- Base of a camera head on top of a lifting mast; everything in the head stands on it.
- Datum: mast axis, at the mast's top face.
- Mast: 75 mm square, with four M5 threads on a 38 mm circle, at 45 degrees to its sides.
- A cable of 5.5 mm rises at x = y = -26. Its grommet needs a 16 mm hole, through which a network plug also passes.
- The head's hood is 244 mm wide outside. Its inward lips rest on this part and have M3 threads at x = ±110.5, y = ±55. Its end walls hang down past this part, 147 mm apart inside.
- The hood must lift off upward, with its wiring.
- Worst load: 60 N sideways at the hood's top, 130 mm up.
- 100 a year, indoors.

A flat plate is all that two screw patterns and one cable need, so it is laser cut from 5052 and powder coated. It measures 244 x 146 mm: flush with the hood's sides, and 0.5 mm clear of each end wall in bare metal. The hood is coated too, and at 0.06 to 0.1 mm a coat, plate and wall together take 0.12 to 0.2 mm of each gap. That leaves at least 0.3 mm at each end; a gap of 0.2 mm in bare metal would keep 0.08 mm at most, and the hood would scrape or jam.

The push at the top hardly strains it. 60 N x 130 mm is 7.8 Nm, which pulls up one row of hood screws with 35 N. From there to the near mast screws is 97 mm, so the plate bends with 3.4 Nm. At 3 mm, less the two holes, that makes about 17 MPa on average.

The mast's holes are 5.5 mm and the hood's 3.4 mm, both with clearance, because the threads lie in the neighbours. The hood's screws go in from below and leave no heads on the roof. The cable's hole is cut to the grommet's 16 mm.

The model, in FreeCAD:

```python
"""Head floor."""

import math
import FreeCAD as App
import Part
from FreeCAD import Vector

COVER = 1.5
NUT_PCD = 38
CABLE_CORNER, CABLE_WAY = -26, 16  # an RJ45 plug passes
HEAD_W = 244
HEAD_D = 150
HEAD_FLOOR = 3
HEAD_SCREWS = (221, 110)
GROMMET = (5.5, CABLE_WAY, 4.5, 22, 1.5)
CLEAR = {3: 3.4, 4: 4.5, 5: 5.5, 6: 6.6, 8: 9}
SIDES = (1, -1)


def square(dx, dy=None, z=0):
    return [Vector(sx * dx / 2, sy * (dx if dy is None else dy) / 2, z) for sx in SIDES for sy in SIDES]


NUT_HOLES = square(NUT_PCD / math.sqrt(2), z=HEAD_FLOOR)
HEAD_Y = HEAD_D / 2 - COVER


def drill(shape, places, d, depth):
    """Plain holes, from each place down its z."""
    return shape.cut([Part.makeCylinder(d / 2, depth, place, Vector(0, 0, -1)) for place in places])


def plate(length, width, thickness, radius=2):
    blank = Part.makeBox(length, width, thickness, Vector(-length / 2, -width / 2, 0))
    corners = [e for e in blank.Edges if e.BoundBox.ZLength > thickness / 2]
    return blank.makeFillet(radius, corners)


def make_head_floor():
    floor = plate(HEAD_W, 2 * HEAD_Y - 1, HEAD_FLOOR, 1)  # 0.5 clear of each end wall, as both are powder coated
    floor = drill(floor, NUT_HOLES, CLEAR[5], HEAD_FLOOR)
    floor = drill(floor, square(*HEAD_SCREWS, z=HEAD_FLOOR), CLEAR[3], HEAD_FLOOR)
    floor = drill(floor, [Vector(CABLE_CORNER, CABLE_CORNER, HEAD_FLOOR)], GROMMET[1], HEAD_FLOOR)
    return floor


result = make_head_floor()
Part.show(result)
```
